A screw that serves as a roller's axle in a snowmobile pulley must never turn loose, in spite of vibration and reversing load. Design the washer that locks it.

- Screw: M10, hexagon head 15 mm across flats and 6 mm high. It is tightened until two flats stand upright, one on each side.
- Casting: a flat, upright pad, 22 mm wide. Its top is level, 8.5 mm above the screw's axis, at least 16 mm deep, with a 1 mm chamfer on the front edge.
- Fitted by hand with ordinary tools, and replaced whenever the screw is undone.
- Snow, water and road salt.
- 24,000 a year.

Locking by shape suits this better than friction: one tab holds the washer to the casting, two hold the screw to the washer. The key tab is 7 mm wide, bent back over the pad's top and 8.5 mm long, with 0.05 mm to spare above the casting. The other two start flat and are bent up against opposite flats after tightening. They stand 6.5 mm above the washer's face, so they cover the full height of the head.

The material is soft DC01 steel, 1.5 mm thick, because two bends are made by hand at assembly. The inside bend radius is 0.8 mm, just over half the thickness, and the pad's chamfer clears the key's bend. At this volume a progressive die pierces, notches and bends the key; the blank is then coated against rust. The hole is 10.4 mm and the tabs' corners are rounded.

CAD program (FreeCAD, mm):

```python
"""Tab washer. Its key tab lies on the pad; the two others are bent up against the screw's head after fitting.

The origin is on the screw's axis, in the pad's front face. Z points outward along the screw, and Y is up as fitted.
PAD_Z and ROLLER_Z are the heights of the pad's top and the screw's axis in the pulley; only their difference counts here.
"""

import math

import FreeCAD as App
import Part
from FreeCAD import Vector

PAD_Z = 37.5
ROLLER_Z = 29
HEAD_AF = 15
TAB_T, TAB_W, TAB_BEND, TAB_KEY, TAB_LOCK, WASHER_D, WASHER_HOLE = 1.5, 7, 0.8, 8.5, 8, 15, 10.4
TAB_KEY_AT, TAB_LOCK_AT = PAD_Z - ROLLER_Z + 0.05, HEAD_AF / 2 + 0.05

ORIGIN, Z_AXIS = Vector(0, 0, 0), Vector(0, 0, 1)


def fillet_at(body, radius, *middles):
    """Rounds the edges that have their middles at these points."""
    edges = [min(body.Edges, key=lambda e: e.CenterOfMass.distanceToPoint(m)) for m in middles]
    return body.makeFillet(radius, edges)


def tab(*corners, end):
    """A closed outline, extruded to the tab's width; a third number rounds that corner.

    The tab points along X. Its free end, with its middle at end (x, z), gets round corners.
    """
    points = [Vector(c[0], -TAB_W / 2, c[1]) for c in corners]
    body = Part.Face(Part.makePolygon(points + points[:1])).extrude(Vector(0, TAB_W, 0))
    for c in corners:
        if c[2:]:
            body = fillet_at(body, c[2], Vector(c[0], 0, c[1]))
    return fillet_at(body, TAB_T, *[Vector(end[0], y, end[1]) for y in (-TAB_W / 2, TAB_W / 2)])


locked = True

t, key, lock, outer = TAB_T, TAB_KEY_AT, TAB_LOCK_AT, TAB_BEND + TAB_T
flat = lock + TAB_LOCK - TAB_BEND - outer + math.pi / 2 * (TAB_BEND + t / 2)
bent = [(lock + t, 0, outer), (lock + t, TAB_LOCK), (lock, TAB_LOCK), (lock, t, TAB_BEND)] if locked else [(flat, 0), (flat, t)]

key_tab = tab(
    (0, 0), (key, 0, TAB_BEND), (key, -TAB_KEY), (key + t, -TAB_KEY), (key + t, t, outer), (0, t),
    end=(key + t / 2, -TAB_KEY),
).rotated(ORIGIN, Z_AXIS, 90)
lock_tab = tab((0, 0), *bent, (0, t), end=(lock + t / 2, TAB_LOCK) if locked else (flat, t / 2))

# The disc is turned to bury its seam in the key tab.
washer = Part.makeCylinder(WASHER_D / 2, t).rotated(ORIGIN, Z_AXIS, 90)

result = (
    washer.multiFuse([key_tab, lock_tab, lock_tab.rotated(ORIGIN, Z_AXIS, 180)])
    .cut(Part.makeCylinder(WASHER_HOLE / 2, t))
    .removeSplitter()
)
Part.show(result)
```
